The depth of a milling head is set by hand with an upright screw. The screw hangs from the moving quill and runs in this nut, which stays with the housing.

- Screw: M24x2, stainless steel, turned with a key; 75 turns for the full 150 mm stroke.
- Seat: a steel block with a 34 mm bore, 45 deep from the top. Its floor has a 26 mm hole for the screw.
- An M6 set screw in the block's side meets the bore 19.5 above that floor.
- The nut carries quill, motor and tool, about 600 N downward, and must not turn or lift.
- Greased by hand; fine chips may reach it.
- Build rate: 20 a year.

A stainless screw in a steel nut would gall, so the nut is phosphor bronze. I turn it with outside, bore and thread in one chucking, because a thread that leans would bind the screw against the quill's guide.

It is a plain sleeve. The outside is 0.06 mm over the 34 mm bore for a press fit, with 1 mm chamfers to start it. The weight pushes it on to the block's floor, so it needs no flange. The set screw bears on its smooth side as a second hold against turning.

At 44 mm long it ends 1 mm below the top of the bore and gives 22 turns of thread. These offer about 1,700 mm² of flank, so 600 N is only 0.35 MPa: wear will be slow. The 5 mm wall outside the thread stands the press fit, but the thread closes by about 0.04 mm, which is all the play that the tightest M24x2 pair has. So I run an M24x2 tap through once the nut is in its block; it follows the turned thread and keeps it straight.

CAD program (build123d, mm):

```python
"""Z nut."""

import math
from build123d import *

LEAD_IN = 0.5


def stepped(*steps, start=0, chamfer=LEAD_IN, inside=False):
    """A turned contour as (radius, z), from steps (diameter, z at which it ends); standing edges are chamfered."""
    way = -1 if inside else 1
    points = [(steps[0][0] / 2 - way * chamfer, start), (steps[0][0] / 2, start + chamfer)]
    for (d, z), (following, _) in zip(steps, steps[1:]):
        size = min(chamfer, abs(following - d) / 2)
        if (following - d) * way > 0:
            points += [(d / 2, z), (following / 2 - way * size, z), (following / 2, z + size)]
        else:
            points += [(d / 2, z - size), (d / 2 - way * size, z), (following / 2, z)]
    d, z = steps[-1]
    points += [(d / 2, z - chamfer), (d / 2 - way * chamfer, z)]
    return [p for p, before in zip(points, [None] + points) if not before or math.dist(p, before) > 1e-6]


Z_NUT_D = 34
Z_NUT_L = 44
Z_NUT_PRESS = 0.06
Z_D = 24
Z_NUT_OUTSIDE = stepped((Z_NUT_D + Z_NUT_PRESS, Z_NUT_L), chamfer=1)
Z_NUT_INSIDE = [(Z_D / 2, 0), (Z_D / 2, Z_NUT_L)]


def outline(points, plane=Plane.XY):
    with BuildSketch(plane) as sketch:
        with BuildLine():
            Polyline(*points, close=True)
        make_face()
    return sketch.sketch


def section(outside, inside=None):
    """Half section of a turned piece, from its contours (radius, z)."""
    return outline(outside + (inside or [(0, outside[0][1]), (0, outside[-1][1])])[::-1], Plane.XZ)


def drill(*patterns):
    """Cuts patterns of holes out of the part that is being built."""
    for holes in patterns:
        size = holes.size
        with Locations(*[Plane(p, z_dir=holes.out) for p in holes.points]):
            if size.wide and size.wide_depth < size.depth:
                CounterBoreHole(size.d / 2, size.wide / 2, size.wide_depth, size.depth)
            else:
                Hole(max(size.d, size.wide) / 2, size.depth)
            if size.lead_in:
                mouth = max(size.d, size.wide) / 2 + size.lead_in
                Cone(mouth - size.lead_in - 0.2, mouth, size.lead_in + 0.2, align=(Align.CENTER, Align.CENTER, Align.MAX), mode=Mode.SUBTRACT)


def ring(outside, inside=None, *patterns):
    """A turned piece with its holes."""
    with BuildPart() as piece:
        revolve(section(outside, inside), Axis.Z)
        drill(*patterns)
    return piece.part


result = ring(Z_NUT_OUTSIDE, Z_NUT_INSIDE)
```
